A small robot arm in a candy machine hangs on this plate, which closes a sheet-metal box and holds the shoulder's gearbox. From the joint's axis, the box's front wall has a 58 mm square window and four 5.5 mm holes at 88 x 50 mm; the gearbox, 52 mm across, has a 32 x 2 mm pilot, four M5 threads on a 40 mm circle and a 12 mm shaft, which a 12 x 21 x 5 mm bearing must support in front of it. The arm turns 11 mm in front of the wall, with a magnet passing at 22 mm radius, to the right of the axis as seen from the front, for a 4 mm sensor; it weighs 2.1 kg with a candy and is driven with up to 12 N m, in sugary, often wiped surroundings, and 300 plates are made a year.

Everything lies along one axis, so the depths decide the thickness. From the back come 2 mm for the pilot and 5 mm for the bearing, and a 3 mm lip with an 18 mm hole keeps the bearing in. That makes 10 mm and leaves 1 mm to the arm.

With so little room, no screw head may stand out. All eight M5 heads sink into 9 mm counterbores 5.3 mm deep, which leaves 4.7 mm under them. The peak torque loads each gearbox screw with only 12 / (4 x 0.02) = 150 N.

The plate is 106 x 70 mm, milled in 6061 from both sides and anodised against sugar and wiping. Pilot and bearing seats are cut in the same clamping, so gearbox and bearing share an axis. The bearing's seat is 0.01 mm under size for a press fit. Both seats are masked for the anodising, since a usual coat of 10 µm would narrow them by about another 0.01 mm. The sensor has a through hole at 22 mm, with a shallow slot behind for its wires.

CAD program (FreeCAD, mm):

```python
"""Shoulder plate, about the joint's axis. Seen from the front, x points right; z = 0 is the front face, and the back, at z = -10, lies on the box's wall."""

import math
import FreeCAD as App
import Part
from FreeCAD import Vector

CLEAR = {3: 3.4, 4: 4.5, 5: 5.5, 6: 6.6, 8: 9}
BEARING_6801 = (12, 21, 5)
M7 = -0.01
BIG_GEAR = {
    "d": 52,
    "circle": 40,
    "thread": 5,
    "pilot": 32,
    "bearing": BEARING_6801,
    "home": 22,  # home: the Hall sensor's x, outside the pilot
}
PILOT_H = 2
LINK_T = 10
SENSOR_D, LEAD_SLOT = 4, (3.5, 2)  # Hall sensor and magnet
SHOULDER_PLATE = (106, 70)
SHOULDER_BOLTS = (88, 50)


def polar(r, angle):
    return r * math.cos(math.radians(angle)), r * math.sin(math.radians(angle))


def ring(r, count, start=0):
    return [polar(r, start + 360 * k / count) for k in range(count)]


def rod(d, start, end, at=(0, 0)):
    return Part.makeCylinder(d / 2, end - start, Vector(at[0], at[1], start))


def gear_screws(gear):
    return ring(gear["circle"] / 2, 4, 45)


def head_room(thread):
    """Diameter and depth of the counterbore for an ISO 4762 head."""
    return {3: 6, 4: 7.5, 5: 9}[thread], thread + 0.3


def screw_hole(thread, at):
    """A clearance hole through the plate, counterbored from the front."""
    head_d, head_depth = head_room(thread)
    return [rod(CLEAR[thread], -LINK_T, 0, at), rod(head_d, -head_depth, 0, at)]


def lead_slot(gear, z):
    length, width = 9, LEAD_SLOT[0]
    x = gear["d"] / 2 - 1
    r = width / 2
    left, right = x - length / 2 + r, x + length / 2 - r
    a, b = Vector(left, -r, z), Vector(right, -r, z)
    c, d = Vector(right, r, z), Vector(left, r, z)
    outline = [
        Part.LineSegment(a, b),
        Part.Arc(b, Vector(right + r, 0, z), c),
        Part.LineSegment(c, d),
        Part.Arc(d, Vector(left - r, 0, z), a),
    ]
    face = Part.Face(Part.Wire([edge.toShape() for edge in outline]))
    return face.extrude(Vector(0, 0, LEAD_SLOT[1]))


def gear_seat(gear):
    """A gearbox's pilot and support bearing from behind, its screws from the front, and the home sensor's hole and lead slot."""
    back, (_, race, width) = -LINK_T, gear["bearing"]
    lead_in = race / 2 + 0.3
    cuts = [
        rod(race - 3, back, 0),
        rod(race + M7, back, back + PILOT_H + width),
        rod(gear["pilot"], back, back + PILOT_H),
        Part.makeCone(lead_in, lead_in - 1, 1, Vector(0, 0, back + PILOT_H)),  # lead-in
    ]
    for p in gear_screws(gear):
        cuts += screw_hole(gear["thread"], p)
    cuts.append(rod(SENSOR_D, back, 0, (gear["home"], 0)))
    cuts.append(lead_slot(gear, back))
    return cuts


length, width = SHOULDER_PLATE
part = Part.makeBox(length, width, LINK_T, Vector(-length / 2, -width / 2, -LINK_T))
part = part.makeFillet(3, [e for e in part.Edges if e.BoundBox.ZLength > LINK_T / 2])

cuts = gear_seat(BIG_GEAR)
for x in (-SHOULDER_BOLTS[0] / 2, SHOULDER_BOLTS[0] / 2):
    for y in (-SHOULDER_BOLTS[1] / 2, SHOULDER_BOLTS[1] / 2):
        cuts += screw_hole(5, (x, y))
for tool in cuts:
    part = part.cut(tool)

result = part
Part.show(result)
```
